A leaf-cutting robot has two small rollers at the tip of a long tube. Each is turned by a gear at the tube's rear through this part. Distances run forward from a plate behind the gear.

- Gear: 5 mm bore, from 2 to 15.7 mm, with an M3 set screw at 5.5 mm.
- Plastic bushes of 5 mm bore: at 16 to 26 mm and 724 to 734 mm.
- Rubber O-ring, 4.6 mm inside when fitted, at 723 mm. The part is pushed through it from behind.
- A loose guide with 5.6 mm holes at 332 to 344 mm.
- Roller core: slips on from 734 mm, and has a D-shaped bore with its flat 2 mm from the axis. The part may reach 758 mm.
- The roller must keep its angle to the gear's screw.
- Peak torque: 2.2 N m.
- Acid plant sap reaches the front end. Yearly need: 100.

Bushes and gear call for a 5 mm shaft, here 757.7 mm long with 0.3 mm free at the rear. Ground bar of stainless 420 already has the size and finish that bushes and seal need, and it resists sap.

At 2.2 N m the round section sees 90 MPa, and the flatted ends about 120 MPa. Twist is the price of the length: about 1.7° for every 0.2 N m, so 19° at the peak.

Two flats, 0.5 mm deep, carry the torque. The rear one is 10 mm long, for the set screw. The front one starts at the bush's face and runs to the tip, for the roller's core. Both are milled in one set-up on the same side, which keeps roller and gear in step at rest. Under load the roller lags by the twist, up to those 19°, and springs back when the load goes.

The O-ring shapes the front end. A 15° cone brings the tip down to 4 mm, so it enters the ring and spreads it gently. Where the flat ends, a 15° slope leads the ring back on to the full diameter, since a square step would cut it.

The part in build123d (millimetres):

```python
"""Grip shaft."""

import functools
import math
from build123d import *

LEAD_IN, FLAT = 0.5, 0.5  # chamfers, flats under set screws
TIP = 390
CAGE_U = -386
CAGE_T = 4
GRIP_SHAFT_D, GRIP_FLAT_L, END_PLAY = 5, 10, 0.3
SEAL_LEAD_ANGLE = 15
JAW_L = 38
JAW_ROOT = TIP - JAW_L
GRIP_L = 24
once = functools.cache


def outline(corners, inset=0):
    """A closed outline through corners (x, y) or (x, y, radius), moved in by inset."""
    turn = lambda a, b, c: (Vector(*b[:2]) - Vector(*a[:2])).get_signed_angle(Vector(*c[:2]) - Vector(*b[:2]), Vector(0, 0, 1))
    turns = [turn(corners[k - 1], c, corners[(k + 1) % len(corners)]) for k, c in enumerate(corners)]
    if sum(turns) < 0:
        return outline(corners[::-1], inset)
    points = [Vector(*p) for p in moved_in(corners, [inset] * len(corners))] if inset else [Vector(*c[:2]) for c in corners]
    rounds = []
    for k, (corner, point, angle) in enumerate(zip(corners, points, turns)):
        radius = max(corner[2] - inset * math.copysign(1, angle), 0) if len(corner) > 2 and corner[2] else 0
        reach = radius * math.tan(math.radians(abs(angle) / 2))
        back, on = (points[k - 1] - point).normalized(), (points[(k + 1) % len(points)] - point).normalized()
        rounds.append((point + back * reach, point + on * reach, -math.copysign(radius, angle)))
    with BuildSketch() as sketch:
        with BuildLine():
            for (start, end, radius), following in zip(rounds, rounds[1:] + rounds[:1]):
                if radius:
                    RadiusArc(start, end, radius)
                Line(end, following[0])
        make_face()
    return sketch.sketch


def prism(sketch, plane, start, end):
    with BuildPart() as body:
        with BuildSketch(plane.offset(start)):
            add(sketch)
        extrude(amount=end - start, dir=plane.z_dir)
    return body.part


def block(x, y, z):
    return Solid.make_box(x[1] - x[0], y[1] - y[0], z[1] - z[0], Plane((x[0], y[0], z[0])))


def moved_in(corners, insets):
    """The corners of a counter-clockwise outline, after each side has moved in by its own inset."""
    sides = []
    for a, b, inset in zip(corners, corners[1:] + corners[:1], insets):
        normal = Vector(a[1] - b[1], b[0] - a[0]).normalized()
        sides.append((normal, normal.dot(Vector(*a[:2])) + inset))
    return [((c * n.Y - d * m.Y) / m.cross(n).Z, (d * m.X - c * n.X) / m.cross(n).Z) for (m, c), (n, d) in zip(sides[-1:] + sides, sides)]


def turned(profile):
    """A solid of revolution about z, from corners (diameter, z) or (diameter, z, fillet)."""
    corners = [(d / 2, *rest) for d, *rest in profile]
    with BuildPart() as body:
        with BuildSketch(Plane.XZ):
            if any(len(corner) > 2 for corner in corners):
                add(outline(corners))
            else:
                Polygon(*corners, align=None)
        revolve(axis=Axis.Z)
    return body.part


HEAD_END = JAW_ROOT - END_PLAY
GRIP_SHAFT_U = CAGE_U + CAGE_T + END_PLAY


def seal_ramp(rise):
    """The length of a lead-in that spreads an O-ring by so much a side."""
    return rise / math.tan(math.radians(SEAL_LEAD_ANGLE))


GRIP_SHAFT_L = JAW_ROOT + GRIP_L - GRIP_SHAFT_U
GRIP_FLATS = [(0, GRIP_FLAT_L), (HEAD_END - GRIP_SHAFT_U, GRIP_SHAFT_L)]
GRIP_SHAFT_NOSE = [(GRIP_SHAFT_D - 2 * LEAD_IN, GRIP_SHAFT_L), (GRIP_SHAFT_D, GRIP_SHAFT_L - seal_ramp(LEAD_IN))]


@once
def make_grip_shaft():
    """The O-ring is led on by the tip's cone, and off the roller's flat by a slope.

    z runs forward from the shaft's rear end, which lies 0.3 mm ahead of the plate behind the gear.
    """
    radius, root = GRIP_SHAFT_D / 2, GRIP_FLATS[1][0]
    with BuildPart() as shaft:
        add(turned([(0, GRIP_SHAFT_L), *GRIP_SHAFT_NOSE, (GRIP_SHAFT_D, LEAD_IN), (GRIP_SHAFT_D - 2 * LEAD_IN, 0), (0, 0)]))
        add(prism(outline([(radius - FLAT, root), (radius + FLAT, root - seal_ramp(2 * FLAT)), (radius + FLAT, root)]), Plane.XZ, -5, 5), mode=Mode.SUBTRACT)
        for ends in GRIP_FLATS:  # for the gear's set screw and the roller's core: they keep the rollers in time
            add(block((GRIP_SHAFT_D / 2 - FLAT, GRIP_SHAFT_D), (-5, 5), ends), mode=Mode.SUBTRACT)
    return shaft.part


result = make_grip_shaft()
```
